A steel luggage carrier is held to the nose of a plastic hood at two points. Design the part that goes through the hood at each point; 400 a year.

The hood is 3 mm thick, with a 6.6 mm hole. Its outer face is zero, positive outward. The carrier's front bracket, a 2 mm steel plate, has its underside at +16 mm. The hood must be gripped between two washers, 18 mm across and 1.6 mm thick, so that the plastic isn't pulled on one side only. Someone has to get a spanner in below the bracket.

The nose is steep: with the hood in its place, a little nose down, the hole's axis leans 61 degrees from upright. Bumps put 70 N straight down on the bracket. Rain gets to the outside.

A screw with a head would need access through the bracket, so I use a headless stud: 6 mm bright S235 rod, cut to 30 mm, threaded M6 from its inner end and welded to the bracket's underside. Bare, it would rust in the rain, so it is painted with the carrier after welding, with the thread masked; the thread that still shows outside is touched up once the nuts are tight.

Outside, washer and nut take 6.8 mm, which leaves 9.2 mm below the bracket for the spanner. Inside, hood, washer and a 7 mm lock nut reach to -11.6 mm. The stud ends at -14, so the lock nut's ring is fully engaged.

The load's sideways part, 70 N × sin 61° = 61 N, acts 9.2 mm above the outer nut. That is 0.56 N m on the thread's core, about 53 N/mm². M6 is therefore ample and fills the hole given. Both ends have 0.7 mm chamfers; both nuts go on from the inner end, where the chamfer starts them.

The part in build123d (millimetres):

```python
"""Rack post."""

from build123d import *

POST_D = 6
POST_H = 16
POST_IN = 14


def shape(points, plane=Plane.XZ, rounds=()):
    """A closed outline; rounds: (index of a corner, radius)."""
    with BuildSketch(plane) as sketch:
        Polygon(*points, align=None)
        for k, radius in rounds:
            fillet(sketch.vertices().sort_by_distance((*points[k], 0))[0], radius)
    return sketch.sketch


def steps(*rows, edge=0.5):
    """Half the section of a solid turned piece from rows (diameter, from, to), with both ends chamfered."""
    points = [p for d, a, b in rows for p in ((d / 2, a), (d / 2, b))]
    (r0, z0), (r1, z1) = points[0], points[-1]
    ends = [(r0 - edge, z0), (r0, z0 + edge), *points[1:-1], (r1, z1 - edge), (r1 - edge, z1)] if edge else points
    return shape([(0, z0), *ends, (0, z1)])


with BuildPart() as post:
    revolve(steps((POST_D, -POST_IN, POST_H), edge=0.7), Axis.Z)

result = post.part
```
